- Holds a tube insert in a centrifuge. It hangs on two fixed journals, swings level at speed and lifts off upward by hand.
- Datum: the swing axis. The journals are 19.9 mm across, with ends 84.8 mm apart and rounded R1.5; the cheeks behind them are 100 mm apart.
- Insert: 90.5 mm tall, standing 68.5 mm below the axis. Its body is 86.5 mm across, with flats 81 mm apart across the axis and 75.5 mm apart along it, and an R10 foot. Its top plate is 92 x 2.5 mm.
- A protective band, 99 mm outside, 95.94 mm bore and 26 mm high, slotted for the journals, is centred on the axis and pinned to the bucket by four 2 x 5 mm dowels, 17.5° to either side of the axis and 5 mm below it.
- At 4,500 rpm: 11.1 kN on the floor, 9.9 kN at each journal.
- A bench surface lies 81 mm below the axis.
- As light as possible; autoclaved at 121 °C. 1,600 a year; no dies.

The journals decide the material. Each seat bears on about 19.9 x 4.1 mm, so 9,900 N makes 121 MPa: far too much for plastic, and acceptable for 7075-T6. Steel would weigh nearly three times as much.

Two lugs hold 20 mm seats that open downward, with flared mouths. Below them, flats 84 mm apart slide between the journal ends with 0.4 mm to spare on each side and lead the bucket home.

The load climbs from the floor to the lugs, so the walls below the lugs are 4 mm thick. The others go down to 1.25 mm. The floor is 4.5 mm, with an R10 foot inside. Unequal flats in the well key the insert, and a recess 3 mm deep lets its plate float, so that the insert stands on the floor.

A 99 mm rim gives the hand a hold. The bucket is turned and bored while its walls are still thick, then milled outside and in, and hard anodised.

CAD program (build123d, mm):

```python
"""Bucket. Built from the rim's underside."""

from build123d import *

PIVOT_Z = 81
BODY_D, BODY_W, BODY_BLEND = 89.5, 84, 20
BODY_L, BODY_FOOT = 86, 8
RIM_D, RIM_H, RIM_EDGE = 99, 9, 1.5
LAND_D, LAND_H, BODY_ROOT = 96, 3, 5
LUG_W, LUG_H, LUG_BLEND, NECK_STEP = 36, 22, 10, 0.2  # between the lugs the neck is a step thicker than the body
SEAT_W, SEAT_Y, SEAT_ROOT, SEAT_FLARE, SEAT_FLARE_H = 20, 42.2, 1.5, 2.5, 6
WELL_D, WELL_X, WELL_Y, WELL_FLOOR, WELL_FOOT = 87, 81.5, 76, 4.5, 10
LEDGE_D, LEDGE_H = 92.5, 3  # the insert's plate floats in this recess
RING_D = 99
RING_H = 26
RIM_Z = PIVOT_Z + RING_H / 2
DOWEL_D = 2
DOWEL_HOLE_L = 5.6
DOWEL_ANGLE, DOWEL_DROP = 17.5, 5  # from the pivot axis, and below it
DOWELS = [Rot(Z=side + turn * DOWEL_ANGLE) * Pos(RING_D / 2, 0, -DOWEL_DROP) * Rot(Y=-90) for side in (90, 270) for turn in (1, -1)]  # z points inward
INSERT_L = RIM_H + BODY_L - WELL_FLOOR
UP = (Align.CENTER, Align.CENTER, Align.MIN)
DOWN = (Align.CENTER, Align.CENTER, Align.MAX)


def flatted(d, x, y, grow):
    """A circle with four blended flats."""
    with BuildSketch() as outline:
        Circle(d / 2 + grow)
        Rectangle(x + 2 * grow, y + 2 * grow, mode=Mode.INTERSECT)
        fillet(outline.vertices(), BODY_BLEND + grow)
    return outline.sketch


def body_outline(grow=0):
    return flatted(BODY_D, BODY_W, BODY_W, grow)


def well_outline(grow=0):
    return flatted(WELL_D, WELL_X, WELL_Y, grow)


def seat_outline(grow=0):
    """Round the pivot, open and flared downward."""
    r, mouth = SEAT_W / 2 + grow, -RING_H / 2
    with BuildSketch() as seat:
        with BuildLine():
            half = Polyline((r, 0), (r, mouth + SEAT_FLARE_H), (r + 2 * SEAT_FLARE, mouth - SEAT_FLARE_H), (0, mouth - SEAT_FLARE_H))
            mirror(half, Plane.YZ)
            CenterArc((0, 0), r, 0, 180)
        make_face()
    return seat.sketch


with BuildPart(mode=Mode.PRIVATE) as below_lugs:
    with BuildSketch(Plane.XY.offset(-LUG_H)):
        Circle(RIM_D)
        add(body_outline(), mode=Mode.SUBTRACT)
    extrude(amount=-BODY_L)
    fillet(below_lugs.faces().sort_by(Axis.Z)[-1].inner_wires()[0].edges(), BODY_ROOT)
with BuildPart(mode=Mode.PRIVATE) as between_lugs:
    with BuildSketch(Plane.XY.offset(-LAND_H)):
        Circle(RIM_D)
        add(body_outline(NECK_STEP + LUG_BLEND), mode=Mode.SUBTRACT)
        Rectangle(LUG_W + 2 * LUG_BLEND, 3 * RIM_D, mode=Mode.SUBTRACT)
        offset(amount=LUG_BLEND)
    extrude(amount=-BODY_L)
    fillet(between_lugs.edges().group_by(Axis.Z)[-1], BODY_ROOT)
with BuildPart(mode=Mode.PRIVATE) as seat:
    extrude(Pos(0, -SEAT_Y, PIVOT_Z - RIM_Z) * (Plane.XZ * seat_outline()), amount=RIM_D, dir=(0, -1, 0))
    fillet(seat.edges().group_by(Axis.Y)[-1], SEAT_ROOT)
with BuildPart(mode=Mode.PRIVATE) as well:
    extrude(Pos(0, 0, RIM_H) * well_outline(), amount=-INSERT_L)
    fillet(well.edges().group_by(Axis.Z)[0], WELL_FOOT)
with BuildPart() as bucket:
    Cylinder(LAND_D / 2, BODY_L, align=DOWN)
    add([below_lugs.part, between_lugs.part], mode=Mode.SUBTRACT)
    fillet(bucket.edges().group_by(Axis.Z)[0], BODY_FOOT)
    Cylinder(RIM_D / 2, RIM_H, align=UP)
    fillet(bucket.edges().group_by(Axis.Z)[-1], RIM_EDGE)
    with PolarLocations(0, 2):
        add(seat.part, mode=Mode.SUBTRACT)
    with Locations(*[Pos(0, 0, PIVOT_Z - RIM_Z) * place for place in DOWELS]):
        Cylinder(DOWEL_D / 2, DOWEL_HOLE_L, align=UP, mode=Mode.SUBTRACT)
    add(well.part, mode=Mode.SUBTRACT)
    with Locations((0, 0, RIM_H)):
        Hole(LEDGE_D / 2, LEDGE_H)

result = bucket.part
```
